- Guards two hoses where they leave a spring reel on a crane boom's side, and keeps the reel's round cover from shaking.
- Datum: boom's side wall, and the reel's axis, which stands square to it.
- Hose drum: 420 mm in diameter, 14 to 57 mm from the wall.
- Cover: steel drum of 386 mm, 73 to 181 mm from the wall, held only near its centre.
- Hoses: 12 mm each, 28 and 42 mm from the wall. They leave the drum's upper front about 130 mm above the axis, slope down, and run forward, 43 mm above the axis where they pass 236 mm ahead of it. They run out and in by 6.1 m with the boom, against the reel's spring.
- The cover comes off sideways for service, after the hoses have been drawn back, so nothing may fix it to the boom.
- Load: a 200 N push by hand.
- Rain, dust, constant vibration. 150 a year.

One strap of 3 mm S235 does both jobs. A strip 77 mm wide, cut by laser, is folded three times into a front, a lid and a turned-in edge at each end, and two flat sides are welded into it. The outer side, 79 mm from the wall, is welded to the cover close to its open edge. Farther out, over the cover, which is smaller than the drum, the turned-in edges would leave 22 mm open. The front crosses in front of the hose drum toward the boom.

The front ends 2 mm short of the wall. With the hoses drawn back, the cover can therefore still come off sideways. A bare edge would stop the cover only toward the boom, and only after 2 mm, so it could still shake and knock on the wall. The front's free edge therefore carries 180 mm of push-on rubber edging that stands 3 mm proud of it. The wall squeezes it by 1 mm, so that it bears lightly and still slides off. It may grip the sheet up to 9 mm deep, beside the hoses' bush.

Both hoses pass through one slot in the front. They come down to it and then run nearly level, so the reel's spring draws them over its upper edge whenever the boom runs out or in, and a bare laser-cut edge would chafe them through. The slot, 40 × 26 mm, is therefore lined with a printed nylon bush that snaps in, 34 × 20 mm inside, with rounded lips 46 mm across. Together the hoses are 26 mm wide and 12 mm high, so they have 4 mm all round. A round bore of 34 mm would leave 21 mm under them once the spring lifts them, enough for a finger to reach the drum; the slot leaves 8 mm. End nuts of 17 mm, 19.6 mm over their corners, still pass one at a time.

A front that ended 68 mm above the reel's axis would leave open the place where the hoses run onto the drum, about 60 mm higher, and fingers could follow them there and be drawn in. The front therefore rises to 225 mm above the axis, and the lid runs from its top edge back to 100 mm behind the axis, 12 mm clear of the drum's rim. The outer side closes the space between the lid and the cover. The front's bottom edge and the lid's back edge are turned in to 5 mm from the drum's rim, because gaps of 32 and 37 mm there would let a hand in. With little hose on the drum, fingers can still go in between its flanges, but from either edge it is 160 mm or more to where the hoses run on, beyond their reach.

The boom's roof is only 153 mm above the axis, which would leave 69 mm open under the lid on the boom's side. The inner side closes this from 128 mm above the axis upward. It is cut out 6 mm clear of the drum's rim, so that it slides off over the drum with the cover, and nothing has to be welded to the boom.

A 200 N push at the front's free edge gives 200 × 77 / 200 mm³ = 77 MPa where the front meets the outer side, even if only 130 mm of its height takes the push. That is below the steel's 235. The front stands 23 mm clear of the drum's rim.

The cover is round, so only about 39 mm of a straight edge would lie within 1 mm of it, and the same push would give 200 × 77 / 60 mm³ = 257 MPa in the weld there, above the steel's 235. The outer side's edge is therefore cut to the cover's radius of 193 mm and welded over its whole length, about 470 mm. If only 130 mm of that weld takes the push, it bears the same 77 MPa.

The model below shows the welded strap without its rubber edging and bush, which are fitted after painting.

The part in CadQuery (millimetres):

```python
"""Reel strap. Guard over the hose where it leaves the reel; it steadies the cover.

Drawn where it stands on the crane: z is up and -y is forward. The boom's side wall is at x = -85, with the reel
outside it toward -x, and the reel's axis runs along x through y = 125, z = 1297.
"""

import math
import cadquery as cq

T3 = 3.04
BEND = 4  # inside radius of the fold
BOOM_HALF = 85
REEL_AT = (125, 1297)
REEL_COVER = 386
REEL_RIM = 420  # of the hose drum
REEL_HOSE_X = -120
GUIDE_Z = 1350


def cheek(x, low, rounded, cut):
    """A flat side from x toward +x, cut out to the radius cut round the reel's axis; rounded selects its round corners."""
    half, bend = T3 / 2, BEND + T3 / 2  # it reaches half into the folded sheet, as its weld does
    front, rear, top = STRAP_Y[0] + half, STRAP_Y[1] - half, STRAP_Z[1] - half
    opening = cq.Workplane("YZ", origin=(x, *REEL_AT)).circle(cut).extrude(T3)
    return (
        cq.Workplane("YZ", origin=(x, front, low))
        .rect(rear - front, top - low, centered=False)
        .extrude(T3)
        .edges(rounded)
        .fillet(bend)
        .cut(opening)
    )


STRAP_X = (-164, -BOOM_HALF - 2)  # a rubber edging on the front's free edge takes up the 2 mm to the wall
STRAP_Y, STRAP_Z = (REEL_AT[0] - 236, REEL_AT[0] + 100), (1235, REEL_AT[1] + 225)
CLEAR_R = REEL_RIM / 2 + 5  # the sheet's two ends are turned in to this radius

(front, rear), (low, top) = STRAP_Y, STRAP_Z
lid_end = REEL_AT[1] + math.sqrt(CLEAR_R**2 - (rear - T3 - REEL_AT[0])**2)
front_end = REEL_AT[0] - math.sqrt(CLEAR_R**2 - (low + T3 - REEL_AT[1])**2)
outside = [(rear, lid_end), (rear, top), (front, top), (front, low), (front_end, low)]
inside = [
    (rear - T3, lid_end),
    (rear - T3, top - T3),
    (front + T3, top - T3),
    (front + T3, low + T3),
    (front_end, low + T3),
]

# 40 x 26, for a nylon bush that is 34 x 20 inside
hose_slot = (
    cq.Workplane("XZ", origin=(REEL_HOSE_X, front + 15, GUIDE_Z - 10))
    .slot2D(40, 26)
    .extrude(30)
)

sheet = (
    cq.Workplane("YZ", origin=(STRAP_X[0], 0, 0))
    .polyline(outside + inside[::-1])
    .close()
    .extrude(STRAP_X[1] - STRAP_X[0])
)
for corners, r in ((inside[1:4], BEND), (outside[1:4], BEND + T3)):
    for y, z in corners:
        fold = cq.selectors.NearestToPointSelector((sum(STRAP_X) / 2, y, z))
        sheet = sheet.edges("|X").edges(fold).fillet(r)
sheet = sheet.cut(hose_slot)

outer_side = cheek(STRAP_X[0], low + T3 / 2, "|X", REEL_COVER / 2)  # welded to the cover along its arc
inner_side = cheek(STRAP_X[1] - T3, REEL_AT[1] + 128, "|X and >Z", CLEAR_R + 1)  # slides off over the drum with the cover

result = sheet.union(outer_side).union(inner_side)
```
